Between strokes of a stamping die, the 1.5 mm steel strip must float above the die's face so that it can be fed. Four sprung lifters carry it; this is one of them.

- Lift: 4 mm above the face. Lips over the strip's edges are 6.5 mm above the face.
- At each stroke a pad pushes strip and lifter down until the lifter is flush.
- Bore in the hardened die plate: 20 mm, opening from below into a pocket 25 mm wide and 13 mm deep. The plate is 29 mm thick and lies on a flat plate with a 15 mm hole for the spring.
- The spring, 12 mm across, pushes with 25 N raised and 39 N pressed down.
- A new strip is pushed in along the die's face and must climb the lifter by itself.
- Two lifters stand under a strip edge only 3 mm wide, centred on it.
- Sharpening lowers the die's face by up to 1 mm in all.
- 60 to 100 strokes a minute, oiled. 80 a year.

The lifter is a headed pin, loaded from below, whose head stops it at the right height. The pocket's roof is 29 - 13 = 16 mm below the die's face, so 20 mm from shoulder to tip gives the 4 mm of lift. The strip's top is then at 5.5 mm, 1 mm under the lips.

The tip is a cone 4.5 mm high. With the lifter raised, the cone starts 0.5 mm below the die's face, so a strip's end meets a slope of about 33 degrees and rides up. The flat on top is 6 mm wide and covers the 3 mm edge with 1.5 mm to spare each side.

The shank is 19.94 mm, free by 0.06 mm in its bore. The head is 23 mm wide and 5 mm thick. Pressed flush, it still has 4 mm below it, so the pad only works against the spring. After sharpening, shims on the head's shoulder bring the lift back to 4 mm.

Strip rubs the tip at every feed, so I use O1, turned from 25 mm bar, hardened to 56 HRC and ground.

The neck for the grinding wheel runs right up to the shoulder at its full depth, 19.34 mm in diameter. If it ended 0.5 mm short, stock or a radius left on that band would catch on the bore's edge and stop the lifter up to 0.5 mm low. The neck clears that edge by 0.33 mm all round, so a 0.2 mm radius from the turning tool does no harm in its corner.

The part in OpenSCAD (millimetres):

```openscad
// Lifter, drawn upside down: the tip is at z = 0 and the head on top.

$fn = 96;

NECK_R = 1; // run-out for the wheel under a ground shoulder
NECK_DEPTH = 0.3;
NECK_SETBACK = 1.2;
SLIDE = 0.06;
HEAD_STEP = 3;
HEAD_H = 5;
LIFTER_D = 20;
LIFTER_L = 25;
LIFT = 4;
LIFTER_TIP = 6;
LIFTER_CONE = LIFT + 0.5; // the cone starts under the die's face, so a strip's end rides up it

shank_r = (LIFTER_D - SLIDE) / 2;
head_r = (LIFTER_D + HEAD_STEP) / 2;
shoulder_z = LIFTER_L - HEAD_H;

module lifter() {
    rotate_extrude()
        difference() {
            polygon([
                [0, 0],
                [LIFTER_TIP / 2, 0],
                [shank_r, LIFTER_CONE],
                [shank_r, shoulder_z],
                [head_r, shoulder_z],
                [head_r, LIFTER_L],
                [0, LIFTER_L]
            ]);
            // neck, at its full depth right up to the shoulder
            translate([shank_r - NECK_DEPTH + NECK_R, shoulder_z - NECK_SETBACK])
                circle(NECK_R);
            translate([shank_r - NECK_DEPTH, shoulder_z - NECK_SETBACK])
                square([NECK_R, NECK_SETBACK]);
        }
}

lifter();
```
